A shaft that earths the fuses in a 10 kV cubicle needs support at its front end. The shaft is 16 mm square and ends in a round journal, 12 mm in diameter and 10 mm long. Its axis runs parallel to the cubicle's steel side wall, 48 mm from the wall's inner face. From the shaft's shoulder the wall runs on for 62 mm toward the front. The rear end turns in the cubicle's back sheet. A drive crank close behind the shoulder loads this end with about 200 N, mostly up or down, and the shaft swings through part of a turn a few times a year, dry and indoors. One per station makes 200 a year.

For a few slow part-turns a year a plain hole in steel is bearing enough, so I make no bush. The piece is an angle, laser-cut from 4 mm S235 and folded once.

One leg stands square to the shaft and reaches from the wall to 16 mm past the axis. The other, 40 mm long, lies on the wall and is welded there, toward the front, where the wall is free. Both are 32 mm high. With 200 N at 44 mm from the foot's inner face, the bending stress in the leg is 200 × 44/683 = 13 MPa. The bend is loaded harder, because the same force twists it where it runs into the foot. At 46 mm from the middle of the foot's thickness, and with a torsion modulus of 0.307 × 32 × 4² = 157 mm³, the shear is 200 × 46/157 = 59 MPa. S235 yields in shear at about 136 MPa, so 4 mm is enough.

The hole is drilled after folding, to 12.3 mm, which gives 0.3 mm of play so that the shaft also lines up with the hole in the back sheet. The journal passes the 4 mm plate and stands out beyond it, so it can't slip out within the shaft's small end play. The free corners are rounded by 8 mm.

The part in OpenSCAD (millimetres):

```openscad
// Earthing bearing.

$fn = 96;

CABINET_T = 2;
MV_W = 500;
STRAP_T = 4;
CUBICLE_INSIDE = MV_W / 2 - CABINET_T;
EARTHING_X = -200;
EARTHING_JOURNAL = 12;
EARTHING_HUB = 32;
EARTHING_BEARING_FOOT = 40;

wall = -CUBICLE_INSIDE - EARTHING_X;
bend_r = STRAP_T;    // inside radius of the bend
corner_r = 8;
eps = 0.01;

function arc(centre, r, from, to, steps = $fn / 4) =
    [for (i = [0 : steps])
        let (a = from + (to - from) * i / steps)
        centre + r * [cos(a), sin(a)]];

// Section of the folded strap, with its free end at x = end.
module folded(end) {
    reach = bend_r + STRAP_T;
    centre = [wall + reach, -reach];
    polygon(concat(
        [[end, 0]],
        arc(centre, reach, 90, 180),
        [[wall, -EARTHING_BEARING_FOOT], [wall + STRAP_T, -EARTHING_BEARING_FOOT]],
        arc(centre, bend_r, 180, 90),
        [[end, -STRAP_T]]
    ));
}

// Outline seen along y, with the corners of the free end rounded.
module outline() {
    hull() {
        translate([wall - 1, -EARTHING_HUB / 2])
            square([1, EARTHING_HUB]);
        for (side = [-1, 1])
            translate([EARTHING_HUB / 2 - corner_r, side * (EARTHING_HUB / 2 - corner_r)])
                circle(r = corner_r);
    }
}

difference() {
    intersection() {
        linear_extrude(height = EARTHING_HUB + 2 * eps, center = true)
            folded(EARTHING_HUB / 2 + eps);
        rotate([90, 0, 0])
            linear_extrude(height = 2 * EARTHING_BEARING_FOOT + 2, center = true)
                outline();
    }
    rotate([90, 0, 0])
        cylinder(d = EARTHING_JOURNAL + 0.3, h = 20, center = true);
}
```
